This housing hangs on one side of a robot's wrist and carries the last joint, which rolls the tool. From the wrist centre, x points to the tool and y along the tilt axis (mm):

- Tilt reducer's output: 170 across, face at y = 62, sixteen M10 on a 144 circle, 6 mm dowel at x = 72.
- Roll reducer on a 6 mm plate: face at x = 157, eighteen M8 on a 198 circle, two 8 mm dowels.
- Behind that plate: a gear 165 across, at x = 141 to 153, and its 57 mm pinion on a shaft at y = 108.
- Pinion shaft bearings: 32 outside at x = 36 to 45, 35 outside at x = 126 to 137.
- Cross shaft on the tilt axis: bearing 32 outside, at y = 63 to 72.
- It swings round a body of radius 126 up to y = 4, 118 up to y = 20 and 101 up to y = 56. Screw heads and a grease nipple on that body stand out to radius 116, up to y = 33.
- End stops push at x = 128, y = 61, z = ±102. They are rubber buffers 50 across, and each takes up to 330 J in 5° of tilt.

Load: 210 kg at x = 235, 3,000 N m peak about the tilt axis. Quantity: 1,500 a year.

The load sits on the roll axis, but the support is off to one side, so the housing is a bracket: an arm beside the wrist and a dish across its front. The dish has only from x = 130 to 157, and the gear takes 18 mm of that, which leaves a floor of 9 mm. Ductile iron is more than twice as stiff as cast aluminium, so it suits this thin section.

Sand casting forms the arm, the dish and the rooms for the gears in one piece. A gusset ties dish to arm. It is hollowed to follow the body it swings round, with 5 mm of clearance.

Two pads on the gusset meet the stops. At peak torque they take 3,000 / 0.128 = 23 kN. A hard run into a stop brings more: 5° at 128 mm is 11.2 mm, so a fully squeezed buffer pushes with 330 / 0.0112 = 29 kN on average, and harder at the end.

A 170 mm recess, 4 deep, centres the housing on the tilt reducer. The pinion shaft's two seats are bored from the front, on one axis. An opening on the outer side gives access to the mitre gears and is closed by a lid.

The part in build123d (millimetres):

```python
"""Tilting housing."""

import math
from functools import cache
from typing import NamedTuple
from build123d import *

X, Y, Z = Vector(1, 0, 0), Vector(0, 1, 0), Vector(0, 0, 1)
FLIP = Rot(180, 0, 0)
CUT = Mode.SUBTRACT
STOCK = 3  # machining allowance of castings
FACING_CORNER = 9.5
LEAD = 0.8  # lead-in of seats and spigots
CLOCKING = 0.3  # room round a dowel that only clocks a large pilot
PITCH = {4: 0.7, 5: 0.8, 6: 1, 8: 1.25, 10: 1.5, 12: 1.75, 16: 2, 20: 2.5, 30: 2}
TAP_DRILL = {4: 3.3, 5: 4.2, 6: 5, 8: 6.8, 10: 8.5, 12: 10.2, 16: 14, 20: 17.5, 30: 28}
CLEAR = {4: 4.5, 5: 5.5, 6: 6.6, 8: 9, 10: 11, 12: 13.5, 16: 17.5}  # ISO 273
HEAD = {4: 7, 5: 8.5, 6: 10, 8: 13, 10: 16, 12: 18, 16: 24}  # ISO 4762


def at(x, y, z, way=Z, across=None):
    """A place whose z points along way, and whose x lies across."""
    return Plane((x, y, z), across or (Y if abs(way.X) > 0.99 else X), way).location


SIDE = at(0, 0, 0, -Y)  # outlines in x and z; its heights are -y
ALONG = at(0, 0, 0, X)  # outlines in y and z; its heights are x


def polar(radius, angle):
    return radius * math.cos(math.radians(angle)), radius * math.sin(math.radians(angle))


def ring(radius, count, first=0):
    return [polar(radius, first + 360 * k / count) for k in range(count)]


def groups(radius, middles, count, step):
    return [polar(radius, middle + step * (k - (count - 1) / 2)) for middle in middles for k in range(count)]


def corners(x, y):
    return [(x, y), (-x, y), (-x, -y), (x, -y)]


def mirrored(points):
    """An outline from its half above the x axis."""
    return [*points, *[(p[0], -p[1], *p[2:]) for p in reversed(points) if p[1]]]


class Holes(NamedTuple):
    """Like holes that run down from a face: drilled, tapped, reamed, or flat (a counterbore or spot face)."""
    place: Location
    spots: list
    d: float
    depth: float
    kind: str = "drilled"
    blind: bool = False


class Seat(NamedTuple):
    """A machined bore that runs down from a face."""
    place: Location
    d: float
    depth: float
    lead: float = LEAD


class Facing(NamedTuple):
    """A machined face: a diameter, or a length and a width; a spigot may stand in its middle."""
    place: Location
    size: object
    spigot: float = 0
    height: float = STOCK + 2


class Bolts(NamedTuple):
    """Cap screws across a joint face; z points toward the heads, which bear at grip."""
    place: Location
    spots: list
    size: int
    length: int
    grip: float

    def on(self, place=Location()):
        return self._replace(place=place)

    def tapped(self, through=0):
        return Holes(self.place, self.spots, self.size, through or math.ceil(self.length - self.grip + 2 * PITCH[self.size]), "tapped", not through)

    def clear(self):
        return Holes(self.place * Pos(Z=self.grip), self.spots, CLEAR[self.size], self.grip + 1)

    def passed(self, depth):
        return Holes(self.place, self.spots, CLEAR[self.size], depth)

    def sunk(self, depth=STOCK + 1, play=2):
        return Holes(self.place * Pos(Z=self.grip + depth), self.spots, HEAD[self.size] + play, depth, "flat")


class Dowels(NamedTuple):
    """ISO 2338 pins that stand half in each side of a joint face: pressed in below it, with room above it."""
    place: Location
    spots: list
    d: int
    length: int
    room: float = 0.03

    def on(self, place=Location()):
        return self._replace(place=place)

    def below(self):
        return Holes(self.place, self.spots, self.d, self.length / 2, "reamed", True)

    def above(self, through=0):
        return Holes(self.place * FLIP, [(x, -y) for x, y in self.spots], self.d + self.room, through or self.length / 2 + 1, "reamed" if self.room < CLOCKING else "drilled", not through)


class Reducer(NamedTuple):
    """A cycloidal unit; z = 0 is the face of its case flange, and z points toward the output."""
    flange_d: float
    flange_t: float
    spigot_d: float
    back: float
    body_d: float
    front: float
    out_d: float
    out: float
    bore: float
    ratio: int


SHOULDER_X, SHOULDER_Z = 312, 670
LOWER_ARM = 1075
ELBOW_OFFSET = 225
J4_UNIT = Reducer(236, 16, 190, 34, 200, 52, 170, 58, 54, 81)  # it carries the whole wrist, and reaches back into the forearm to spread its roller bearings
J5_UNIT = Reducer(236, 16, 190, 8, 202, 52, 170, 58, 54, 81)
J6_UNIT = Reducer(214, 10, 170, 9, 182, 50, 152, 54, 34, 31)
END_FLOAT = 0.1
LAY_Y = -48
HAND_SHAFT_Y = 108
BASE_RING_D = 472
J1_Z = 277
DECK_Z = 388
J2_MOTOR_Y = 56
WRIST_BUFFER = (50, 25, 10)
HUB_D = 372
TOP_D = 296
J3_Y = -200
ELBOW_FLANGE_D = 372
ELBOW_REAR = -141
J4_X = 812
NOSE_D = 240
RING_D = 212
J5_Y = 4
HAND_Y, HAND_BACK, HAND_FRONT, HAND_LID_Y, HAND_D = J5_Y + J5_UNIT.out, 130, 157, 138, 216
HAND_STRIKE = (128, 61, 102)
HAND_LID, HAND_LID_AT = (100, 92, 4.76), at(0, HAND_LID_Y, 0, Y)
GEAR_PLATE_T, GEAR_COVER = 6, [(150, 72, 24), (24, 104)]
J6_X = HAND_FRONT + GEAR_PLATE_T
J1_AT = at(0, 0, J1_Z, -Z)
J4_AT = at(J4_X, 0, 0, X)
J5_AT = at(0, J5_Y, 0, Y)
J6_AT = at(J6_X, 0, 0, X)
J2_MOTOR_AT = at(SHOULDER_X, J2_MOTOR_Y, SHOULDER_Z, -Y, -X)
PLATE_AT = at(ELBOW_REAR, 0, ELBOW_OFFSET, -X)


def rim(angle, radius, z):
    """A place on a round face that looks outward."""
    return Rot(Z=angle) * at(radius, 0, z, X)


OUTLETS = {"J1": at(-70, -85, DECK_Z - 3), "J2": J2_MOTOR_AT * FLIP * Pos(Y=110), "J3": Rot(Y=225) * at(0, J3_Y + 26, ELBOW_FLANGE_D / 2 + 0.5),
           "gear case": PLATE_AT * Pos(-85, 40, 14), "J4": J4_AT * rim(0, NOSE_D / 2 - 2, -J4_UNIT.back - 10), "gear ring": rim(0, RING_D / 2 - 1, 28), "J5": at(122, LAY_Y, 0, X),
           "hand": at(-52, HAND_SHAFT_Y, 0, -X), "J6": J6_AT * Pos(X=130)}
ZERO_ANGLES = {"J1": 253, "J2": 0, "J3": 0, "J4": 60, "J5": 240, "J6": 160}
ZERO_MARKS = {axis: Holes(place * rim(ZERO_ANGLES[axis], radius, z), [(0, 0)], 4, 3, "drilled", True) for axis, place, radius, z in (
    ("J1", J1_AT, BASE_RING_D / 2, 42), ("J2", SIDE, HUB_D / 2 - 1, 90), ("J3", Pos(Z=LOWER_ARM) * SIDE, TOP_D / 2 - 1, 242),
    ("J4", Location(), RING_D / 2, 2), ("J5", J5_AT, 102, 60), ("J6", ALONG, HAND_D / 2, 152))}
J5_CARRIER = Bolts(Location(), [*groups(72, (90, 270), 6, 15), *groups(72, [180], 4, 15)], 10, 30, 18)
HAND_LID_BOLTS = Bolts(HAND_LID_AT, corners(42, 38), 6, 16, HAND_LID[2])
J6_CASE = Bolts(at(HAND_FRONT, 0, 0, X), groups(99, (80, 280), 9, 14), 8, 30, GEAR_PLATE_T + J6_UNIT.flange_t)  # they grip 3800 N m; those by the pinion take the pull of the housing's arm
GEAR_PLATE_BOLTS = Bolts(J6_CASE.place, mirrored([(134, 60)]), 6, 12, GEAR_PLATE_T)
CARRIER_DOWEL = Dowels(Location(), [(72, 0)], 6, 16, CLOCKING)
J6_CASE_DOWELS = Dowels(J6_CASE.place, ring(99, 2, -31), 8, 20)  # they place the gear plate, whose bore centres the case


def outline(points):
    """A face through corners (x, y) or (x, y, fillet radius)."""
    with BuildSketch(mode=Mode.PRIVATE) as sketch:
        turn = sum(a[0] * b[1] - b[0] * a[1] for a, b in zip(points, [*points[1:], points[0]]))
        Polygon(*[p[:2] for p in (points if turn > 0 else points[::-1])], align=None)
        for x, y, radius in (p for p in points if len(p) == 3):
            fillet(sketch.vertices().sort_by_distance((x, y, 0))[0], radius)
    return sketch.face()


def oblong(x0, x1, y0, y1, radius=0):
    return [(x, y, radius) if radius else (x, y) for x, y in ((x0, y0), (x1, y0), (x1, y1), (x0, y1))]


def centred(length, width, radius=0):
    return oblong(-length / 2, length / 2, -width / 2, width / 2, radius)


def pad(points, place, start, end, edge=0, taper=0, mode=Mode.ADD):
    """Extrudes an outline along the z of a place, or of several; edge rounds both rims, or each by its own radius."""
    with BuildPart(mode=Mode.PRIVATE) as feature:
        extrude(outline(points), end - start, taper=taper)
        for rim, radius in zip((0, -1), edge if isinstance(edge, tuple) else (edge, edge)):
            if radius:
                fillet(feature.edges().group_by(Axis.Z)[rim], radius)
    add([one * Pos(Z=start) * feature.solid() for one in (place if isinstance(place, list) else [place])], mode=mode)


def turned(points, place=Location(), mode=Mode.ADD, arc=360):
    """Revolves a profile of (radius, z) about the z of place."""
    revolve(place * Plane.XZ.location * outline(points), Axis.Z.located(place), arc, mode=mode)


def boss(place, d, start, end, spots=((0, 0),), mode=Mode.ADD):
    with Locations(*[place * Pos(x, y, (start + end) / 2) for x, y in spots]):
        Cylinder(d / 2, end - start, mode=mode)


def cutters(cut):
    """The solids that a machined feature takes away."""
    with BuildPart(mode=Mode.PRIVATE) as tool:
        if isinstance(cut, Facing) and isinstance(cut.size, tuple):
            pad(centred(*cut.size, FACING_CORNER), Location(), 0, cut.height)
        elif isinstance(cut, Facing):
            turned(oblong(cut.spigot / 2, cut.size / 2, 0, cut.height))
        elif isinstance(cut, Seat) and cut.lead:
            turned([(0, 0), (0, -cut.depth), (cut.d / 2, -cut.depth), (cut.d / 2, -cut.lead), (cut.d / 2 + cut.lead, 0)])
        elif isinstance(cut, Holes) and cut.blind:
            core, deep = pilot_hole(cut)
            turned([(0, 0), (0, -deep - 0.3 * core), (core / 2, -deep), (core / 2, -cut.depth), (cut.d / 2, -cut.depth), (cut.d / 2, 0)])
        else:
            boss(Location(), cut.d, -cut.depth, 0)
    return [cut.place * Pos(x, y) * tool.solid() for x, y in getattr(cut, "spots", [(0, 0)])]


def pilot_hole(holes):
    """Diameter and depth of the drill ahead of a tap or reamer."""
    if holes.kind in ("drilled", "flat"):
        return holes.d, holes.depth
    if holes.kind == "tapped":
        return TAP_DRILL[holes.d], holes.depth + 2 * PITCH[holes.d] * holes.blind
    under, deeper = (0.17, 1.5) if holes.d < 13 else (0.5, 0.5)
    return round(holes.d - under, 1), holes.depth + deeper * holes.blind


def port(place, size, wall):
    """A spot-faced, tapped grease port through a wall."""
    face = Holes(place * Pos(Z=STOCK), [(0, 0)], size + 9, STOCK, "flat")
    if wall < 1.5 * size:
        return [face, Holes(place, [(0, 0)], size, wall, "tapped")]
    return [face, Holes(place, [(0, 0)], TAP_DRILL[size], wall), Holes(place, [(0, 0)], size, 10, "tapped", True)]


def machine(cuts, place=Location()):
    """Faces, then seats, then holes."""
    for kind in (Facing, Seat, Holes):
        if tools := [place * tool for cut in cuts if isinstance(cut, kind) for tool in cutters(cut)]:
            add(tools, mode=CUT)


HAND_AT, HAND_FACE = at(0, HAND_Y, 0, Y), J6_CASE.place
CROSS_SEAT = Seat(at(0, HAND_Y, 0, -Y), 32, 10 + END_FLOAT)  # its shoulder faces that in the wrist cover: the cross shaft is held between them
J6_THROUGH, J6_BLIND = (J6_CASE._replace(spots=[(x, y) for x, y in J6_CASE.spots if (x < 40) == open_end]) for open_end in (True, False))
HAND_CUTS = [
    Facing(at(0, HAND_Y - 4, 0, -Y), 212), Seat(at(0, HAND_Y - 4, 0, -Y), J5_UNIT.out_d, 4), CROSS_SEAT, Seat(CROSS_SEAT.place * Pos(Z=-CROSS_SEAT.depth), 27, 5, 0),
    Facing(HAND_LID_AT, (112, 104)), *port(OUTLETS["hand"], 12, 17)[1:], ZERO_MARKS["J5"], ZERO_MARKS["J6"],
    Facing(HAND_FACE * Pos(X=20), (280, 240)), Seat(HAND_FACE, J6_UNIT.spigot_d + 1, 18, 0), Seat(HAND_FACE * Pos(X=HAND_SHAFT_Y), 62, 18, 0),
    Seat(HAND_FACE * Pos(HAND_SHAFT_Y, 0, -18), 35, 13), Seat(HAND_FACE * Pos(HAND_SHAFT_Y, 0, -31), 32, 93, 0.5),
    J5_CARRIER.on(HAND_AT).sunk(), J5_CARRIER.on(HAND_AT).clear(), CARRIER_DOWEL.on(HAND_AT).above(), HAND_LID_BOLTS.tapped(),
    J6_THROUGH.tapped(22), J6_BLIND.tapped(), J6_CASE_DOWELS.below(), GEAR_PLATE_BOLTS.tapped()]


@cache
def tilting_housing_casting():
    with BuildPart() as hand:
        turned([(0, -4 - STOCK), (102, -4 - STOCK), (102, 20, 6), (0, 20)], HAND_AT)
        pad(mirrored([(146, 96), (10, 100)]), SIDE, -HAND_Y - 19, -HAND_Y + 2, edge=4)
        pad(oblong(-50, 148, -46, 46, 10), SIDE, 2 - HAND_LID_Y, -HAND_Y - 6, edge=4)
        pad(centred(HAND_LID[0] + 1, HAND_LID[1] + 1, 9), HAND_LID_AT, -22, STOCK)
        loft([ALONG * Pos(Z=x) * outline(oblong(64, y, -half, half, 9)) for x, y, half in ((62, 86, 52), (146, 130, 72))])
        turned([(0, HAND_BACK), (89, HAND_BACK), (HAND_D / 2, 146, 3), (HAND_D / 2, HAND_FRONT + STOCK), (0, HAND_FRONT + STOCK)], ALONG)
        pad(mirrored(GEAR_COVER), ALONG, 136, HAND_FRONT + STOCK, edge=(3, 0))
        x, y, z = HAND_STRIKE
        half = WRIST_BUFFER[0] / 2 + 1
        with BuildPart():  # a gusset ties the dish to the arm, and two pads on it meet the buffers
            pad([(56, HAND_Y), (HAND_BACK + 6, -4), (HAND_BACK + 6, HAND_Y)], Location(), -84, 84, edge=5)
            for side in (1, -1):
                pad([(x - half, side * z, 2), (x + half, side * z), (x + half, side * (z - 36)), (x - half - 40, side * (z - 20), 6)], SIDE, -y - half, half - y, edge=2)
            turned([(0, -40), (HAND_BACK + 1, -40), (HAND_BACK + 1, 6), (123, 6), (123, 30), (106, 36), (106, J5_UNIT.out + 30), (0, J5_UNIT.out + 30)], J5_AT, CUT)
        boss(OUTLETS["hand"], 24, -8, 0)
        pad(oblong(-36, 35.5, -32, 32, 8), SIDE, -160, -75.5, mode=CUT)
        boss(HAND_FACE, J6_UNIT.spigot_d - 2 * STOCK, -15, 10, mode=CUT)
        boss(HAND_FACE, 26, -130, 10, [(HAND_SHAFT_Y, 0)], CUT)
    return hand.part


with BuildPart() as hand:
    add(tilting_housing_casting())
    machine(HAND_CUTS)

result = hand.part
```
